We need a lid for the cable box on the side of a robot's elbow. Behind it lie four plug connections that a fitter must reach by hand, so it comes off now and then.

Datum: the centre of the box's rim, which is milled flat. The rim is 92 × 134 outside with 8 mm corner radii. It has four M4 threads, 10 deep, at 74 × 116. A foam pad inside ends 1 mm below the rim. The elbow rides at the end of the upper arm, so weight costs shoulder torque. It has to keep out chips and dust, and no liquid under pressure. Nothing pushes on it but hands. 200 a year.

Nothing loads this lid, so it is a flat plate cut by laser, with the rim's own outline and corner radii and no edge standing proud.

The material follows from where it rides. In 5052 aluminium, 3 mm thick, it weighs 92 × 134 × 3 × 0.0027 = 100 g; the same plate in steel would weigh nearly three times that. The 3 mm keeps it flat between screws 116 apart, so it closes on the milled rim without a gasket. That is enough for chips and dust; coolant jets would need a seal.

Four 4.5 mm holes take M4 screws, 9 mm from the edges. The inside is flat and clears the foam. It is tumbled, so that hands meet no sharp edge, and powder coated.

The part in CadQuery (millimetres):

```python
"""Junction lid. The origin is the centre of its outer face and z points out of the box, so the rim lies at z = -3."""

import cadquery as cq

M4_CLEAR = 4.5
JUNCTION_YS = (60, 152)
JUNCTION_H = 134
JUNCTION_LID_T = 3

JUNCTION_W = JUNCTION_YS[1] - JUNCTION_YS[0]
JUNCTION_SCREWS = (JUNCTION_W - 18, JUNCTION_H - 18)
radius = 8

plate = (
    cq.Workplane("XY")
    .rect(JUNCTION_W, JUNCTION_H)
    .extrude(-JUNCTION_LID_T)
    .edges("|Z")
    .fillet(radius)
    .faces(">Z")
    .workplane(origin=(0, 0, 0))
    .rarray(*JUNCTION_SCREWS, 2, 2)
    .hole(M4_CLEAR)
)

result = plate
```
